Six springs, 211 N in all and 5.4 mm across on a 59 mm circle, push this plate against a motor brake's lining, and a coil must pull it back 0.15 mm onto the face of a steel yoke. That face has an inner pole 13 to 32 mm in diameter and an outer pole from 51 mm out, with at least 340 ampere-turns between them. With a spring at 15 degrees and every 60 from there, three fixed spacers of 6.4 mm stand on the same circle at 105, 225 and 345 degrees and must take the plate's 2 N m, while three 6.4 mm posts on a 62 mm circle at 45, 165 and 285 degrees must stay clear. A 12 mm shaft passes through, the housing's bore is 68 mm, the depth free is 6 mm, and 20,000 brakes are built a year.

The plate has to carry flux and rub flat, so it is low-carbon steel, DC01, blanked and then ground on both faces. Zinc covers only the edges; the rubbing face stays bare.

Thickness follows from the pull. All the flux crosses the plate at the inner pole's rim, 16 mm from the axis. At 4 mm that section is 2π x 16 x 4 = 402 mm², which at 1.6 T carries 0.64 mWb and pulls about 420 N, twice the springs. At 3 mm the pull would be limited to about 240 N, little more than the springs.

The outside is 66.5 mm, so the springs bear fully on the plate. Three open slots, 6.55 mm wide, slide on the spacers with 0.15 mm of play and take about 23 N each. Three notches of 8.6 mm pass the posts with about 1 mm to spare. The 14 mm bore clears the shaft.

CAD program (CadQuery, mm):

```python
"""Armature."""

import math

import cadquery as cq

POST_PCD = 62
ARMATURE_T = 4
PLATE_D = 66.5
ARMATURE_BORE = 14
POST_NOTCH = 8.6
BRAKE_PCD = 59
POST_ANGLE = 45
SPACER_ANGLE = 105
SPACER_D = 6.4
SPACER_PLAY = 0.15


def brake_plate(bore, thickness, slots=0):
    """Notches clear the housing's posts; slots, if any, take the torque on the spacers."""
    plate = cq.Workplane("XY").circle(PLATE_D / 2).extrude(thickness)
    for pcd, angle, width in ((POST_PCD, POST_ANGLE, POST_NOTCH), (BRAKE_PCD, SPACER_ANGLE, slots)):
        if width:
            plate = (
                plate.polarArray(pcd / 2 + 5, angle, 360, 3)
                .slot2D(10 + width, width)
                .cutThruAll()
            )
    return (
        plate.edges("|Z")
        .filter(
            lambda e: abs(math.hypot(e.Center().x, e.Center().y) - PLATE_D / 2) < 0.01
            and abs(e.Center().y) > 0.01
        )
        .fillet(1.5)
        .moveTo(0, 0)
        .circle(bore / 2)
        .cutThruAll()
    )


armature = brake_plate(ARMATURE_BORE, ARMATURE_T, SPACER_D + SPACER_PLAY)

result = armature
```
